The battery in our walking robot must not hop as the robot steps. It rests on a shelf, and 31.5 mm of air is left between its lid and the body's roof. Design the piece that fills this gap; one a year. The battery slides in from the front and comes out again for service, so your piece must stay in the roof and let it pass. On the lid, the two terminals with their connectors leave 23 mm free to one side of the middle and 24 mm to the other. They lie between 7 and 30 mm back from the front. A sensor with its screws hangs from the roof 35 mm back from the front. The battery weighs 1.5 kg, and its case is plastic.

Something springy has to press on the lid without marking it, so I use firm closed-cell polyethylene foam. The block is 33 mm tall in a gap of 31.5 mm. It is squeezed by 1.5 mm, under 5 %, which grips the battery but still lets it slide by hand.

A square front edge would catch on the battery as it comes in. The lower front corner is therefore bevelled, 4 mm high over 10 mm of travel, so the battery starts with 2.5 mm to spare and presses the foam up gradually.

The block is 38 mm wide, which leaves at least 4 mm to the terminals on each side. Fore and aft it measures 25 mm. Set 6 mm behind the front, it ends 4 mm short of the sensor's screws. Its flat upper face is glued to the roof. The section is the same all along, so the piece is just sawn from a bevelled strip.

The model, in CadQuery:

```python
"""Top packing."""

import cadquery as cq

BODY_H = 430
SHEET = 1.5
SHELF_Z = 296
BATTERY = (90, 70, 101)  # 12 V 5 Ah block with 4.8 mm tabs
FOAM_T = 25
FOAM_GRIP = 1.5
FOAM_LEAD = (4, 10)  # lead-in for the battery: across, and along its way
TOP_GAP = BODY_H - SHEET - SHELF_Z - BATTERY[2]
TOP_FOAM_L = 38


def packing_section(gap):
    """The edge on x = 0 is glued to the body, and the battery comes in along y, over the bevel."""
    reach = gap + FOAM_GRIP
    return [(0, 0), (reach - FOAM_LEAD[0], 0), (reach, FOAM_LEAD[1]), (reach, FOAM_T), (0, FOAM_T)]


gap = TOP_GAP
length = TOP_FOAM_L

result = (
    cq.Workplane("XY")
    .polyline(packing_section(gap))
    .close()
    .extrude(length / 2, both=True)
)
```
